Between a servo motor's winding and its magnetic angle sensor, something has to catch the stray field, and this shield is it. It lies on the aluminium floor of a round chamber 63.5 mm across and is clamped there by the sensor's plastic carrier, whose two M3 screws stand 22 mm either side of the axis. The carrier's 19.85 mm pilot passes through it into a 20 mm hole in the floor. Seven thin wires cross its edge on their way out, with their undersides 4.6 mm above the floor. The chamber is dry and reaches about 100 °C; 50,000 shields a year.

The field needs an easier path than through the sensor, and mild steel gives one. A flat disc would shield from below only. I draw a shallow cup from 0.8 mm DC01, so that its wall also takes field coming round the side.

The cup is 58 mm across, which leaves 2.75 mm to the chamber wall. Its rim stands 4 mm above the floor, below the wires, so they run over it without a notch. A 2 mm inside radius at the bottom lets it be drawn in one stroke.

The middle hole is 20.5 mm. That clears the carrier's pilot, which must centre in the floor and not in the sheet. Two 3.4 mm holes pass the carrier's screws, so the cup needs no fastening of its own. After drawing it is trimmed, pierced and zinc plated.

CAD program (CadQuery, mm):

```python
"""Magnetic shield. z counts from the motor's mounting face: the chamber's floor, on which the cup lies, is at z = 77."""

import cadquery as cq

WEB_Z = (74.5, 77)
CARRIER_CIRCLE = 44
SHIELD_OD, SHIELD_BORE, SHIELD_T, SHIELD_RIM, SHIELD_BEND = 58, 20.5, 0.8, 81, 2
CLEAR = {2: 2.2, 2.5: 2.9, 3: 3.4, 4: 4.5}

CARRIER_SCREWS = [(0, CARRIER_CIRCLE / 2), (0, -CARRIER_CIRCLE / 2)]


shield = (
    cq.Workplane("XY", origin=(0, 0, WEB_Z[1]))
    .circle(SHIELD_OD / 2)
    .extrude(SHIELD_RIM - WEB_Z[1])
    .faces("<Z")
    .edges()
    .fillet(SHIELD_BEND + SHIELD_T)
    .faces(">Z")
    .shell(-SHIELD_T)
    .faces("<Z")
    .workplane(origin=(0, 0, WEB_Z[1]))
    .hole(SHIELD_BORE)
    .faces("<Z")
    .workplane(origin=(0, 0, WEB_Z[1]))
    .pushPoints(CARRIER_SCREWS)
    .hole(CLEAR[3])
)

result = shield
```
